This part closes the back of a robot joint's motor and holds the rear shaft bearing. Heights count backward from the motor case's rear face; 0° is the cable side, and angles count anticlockwise seen from behind.

- Case: 60.05 mm bore, 75 mm outside; M2.5 threads, 5.8 mm deep, at 34.5 mm radius and 25, 78, 150, 258 and 285°.
- The stator core ends at −6 mm. Its windings, 45.6 to 56.4 mm across, end at −1.5.
- Bearing: 32 × 7 mm, starting at −3, with a 50 N wave washer, 1.6 mm high, behind it.
- A 25 mm sleeve turns inside; from +7, wider rings turn.
- A brake carrier, 61 mm bore and 75 outside, stands on the back, coaxial, clocked by a 3 mm pin at 34.5 mm and 337°. Its three M2.5 × 25 screws, at 25, 150 and 285°, run through the plate into the case; it has room for screw heads at 78 and 258°. It can pass on 44 N m for an instant.
- Motor lead: 3 mm, plug already fitted, at 26 mm and 221°. Harness: 7 mm wide, from 32.8 mm out.
- Yearly need: 600.

Everything here must share one axis, so the plate is turned from 6061 and its slots are milled afterwards.

A 60.04 mm spigot centres it in the case with 0.01 mm of play. The spigot ends 0.2 mm behind the stator core and backs up its bond. A groove inside it leaves the windings 1.5 mm of room behind them and 0.3 mm round them.

The bearing slides in a 32.02 mm seat, and the wave washer behind it bears on a 1 mm lip. The lip ends at +6.6 mm, just short of the turning rings, and its 27 mm bore clears the sleeve.

A 3 mm flange leaves an M2.5 × 8 screw 5 mm of thread. On the back, a 60.99 mm pilot, 1.5 mm high, centres the brake carrier. The 44 N m is 1.3 kN at the screw circle. Between plate and case, that is about 0.26 kN of friction for each of five screws. Only three clamp the carrier, at 0.43 kN each; should they slip, the pin takes the 1.3 kN, with about 140 MPa on the 3 mm flange, half the yield strength of 6061-T6.

The lead's slot is open to the rim, because its plug wouldn't pass a hole.

The part in FreeCAD (millimetres):

```python
"""Large rear plate. Heights count from the joint's output end: the motor case's rear face is at z = 83. z points backward, x to the cable side."""

import math
import FreeCAD as App
import Part
from FreeCAD import Vector

BOND = 0.05
PILOT = 0.01  # H6/h5, where gear, motor and encoders are centred
CLEAR = {2: 2.4, 2.5: 2.9, 3: 3.4, 4: 4.5, 6: 6.6}
DOWEL_D = 3
SHELL_SEAT = 7
ROLLER_W = 12
BALL_OD = 32
BALL_W = 7
BALL_HUB = 36.5
BALL_SEAT = BALL_OD + 0.02  # the front ring is bonded in, the rear one slides under the wave washer
SEAL_W = 4
WAVE_H = 1.6
RUN_GAP, ROTOR_COLLAR, CLAMP_GAP = 0.7, 1.3, 0.2
REAR_PLATE_T = 3
REAR_LIP = 1
REAR_LIP_BORE = 27
PLATE_SCREW_ANGLES = (78, 258)


class SUPPORT:
    pilot = 1.5
    screw_angles = (25, 150, 285)
    dowel_angle = 337


NOTCH_W, NOTCH_R = 11, 2.5


class LEAD:  # the motor lead lies in slots that are open to the rim, and goes in with its plug on
    r = 26
    angle = 221
    hole = 5


class LARGE:
    """A cartridge's catalogue sizes, and the heights that follow from them."""
    rear_od = 75
    pillar_r = 34.5
    notch_x = 32.5
    skirt = 61
    cup_l = 21.3
    spline_w = 7.5
    motor_d = 60
    stack = 14
    rim = 1.8
    rotor_l = 16

    cup = SHELL_SEAT + ROLLER_W
    spline = cup + cup_l
    case = spline + spline_w
    seal = case + RUN_GAP
    bearing = seal + SEAL_W + 0.5
    rotor = bearing + BALL_W + RUN_GAP + ROTOR_COLLAR
    stator = rotor + (rotor_l - stack) / 2
    stator_step = motor_d - 2 * rim + 0.6
    rear_bearing = rotor + rotor_l + RUN_GAP + ROTOR_COLLAR
    plate = rear_bearing + 3
    plate_spigot = stator + stack + CLAMP_GAP
    brake = rear_bearing + BALL_W
    foot = plate + REAR_PLATE_T


def polar(r, angle):
    return r * math.cos(math.radians(angle)), r * math.sin(math.radians(angle))


def half_section(*corners, edge, sharp=()):
    """Half section of a round piece from (diameter, height) corners, with a lead-in on its square outside corners."""
    points = [Vector(d / 2, 0, z) for d, z in corners]  # anticlockwise, with x to the right and z up
    outline = []
    for before, p, after, corner in zip(points[-1:] + points, points, points[1:] + points[:1], corners):
        outside = (p - before).cross(after - p).y < 0
        if outside and corner not in sharp and min((p - before).Length, (after - p).Length) > 2.4 * edge:
            outline.append(p + (before - p).normalize() * edge)
            outline.append(p + (after - p).normalize() * edge)
        else:
            outline.append(p)
    return Part.Face(Part.makePolygon(outline + outline[:1]))


def plate_hole(D, d, angle):
    """A hole through the plate's rim, on the pillars' circle."""
    x, y = polar(D.pillar_r, angle)
    return Part.makeCylinder(d / 2, REAR_PLATE_T + 1, Vector(x, y, D.plate - 0.5))


def cable_notch(D):
    """The harness passes the cartridge on the port's side."""
    notch = Part.makeBox(20, NOTCH_W, REAR_PLATE_T, Vector(D.notch_x, -NOTCH_W / 2, D.plate))
    upright = [e for e in notch.Edges if e.BoundBox.ZLength > REAR_PLATE_T / 2]
    return notch.makeFillet(NOTCH_R + 0.5, upright)


def rim_slot(r, angle, width, height, length=20):
    """A slot with a round end on a circle, open to the rim."""
    a, b = Vector(r, width / 2, 0), Vector(r, -width / 2, 0)
    c, d = Vector(r + length, -width / 2, 0), Vector(r + length, width / 2, 0)
    round_end = Part.Arc(a, Vector(r - width / 2, 0, 0), b).toShape()
    sides = [Part.LineSegment(p, q).toShape() for p, q in ((b, c), (c, d), (d, a))]
    slot = Part.Face(Part.Wire([round_end] + sides)).extrude(Vector(0, 0, height))
    return slot.rotated(Vector(0, 0, 0), Vector(0, 0, 1), angle)


REAR_SCREW_ANGLES = sorted(SUPPORT.screw_angles + PLATE_SCREW_ANGLES)


def rear_plate_section(D):
    """Its spigot centres it, and backs up the stator's bond."""
    front, spigot, lip = D.plate_spigot, D.motor_d + BOND - PILOT, D.brake + WAVE_H
    pilot, step = D.skirt - PILOT, D.foot + SUPPORT.pilot
    return half_section((D.stator_step, front), (spigot, front), (spigot, D.plate), (D.rear_od, D.plate), (D.rear_od, D.foot), (pilot, D.foot), (pilot, step), (BALL_HUB, step),
                        (BALL_HUB, lip + REAR_LIP), (REAR_LIP_BORE, lip + REAR_LIP), (REAR_LIP_BORE, lip), (BALL_SEAT, lip), (BALL_SEAT, D.rear_bearing),
                        (BALL_HUB, D.rear_bearing), (BALL_HUB, D.plate), (D.stator_step, D.plate),
                        edge=0.3, sharp=((BALL_HUB, D.rear_bearing),))


D = LARGE

# the seam of the round faces falls in the lead's slot
section = rear_plate_section(D).rotated(Vector(0, 0, 0), Vector(0, 0, 1), LEAD.angle)
part = section.revolve(Vector(0, 0, 0), Vector(0, 0, 1), 360)
for angle in REAR_SCREW_ANGLES:
    part = part.cut(plate_hole(D, CLEAR[2.5], angle))
part = part.cut(plate_hole(D, DOWEL_D, SUPPORT.dowel_angle))
part = part.cut(rim_slot(LEAD.r, LEAD.angle, LEAD.hole, 2 * D.foot))
part = part.cut(cable_notch(D))

result = part
Part.show(result)
```
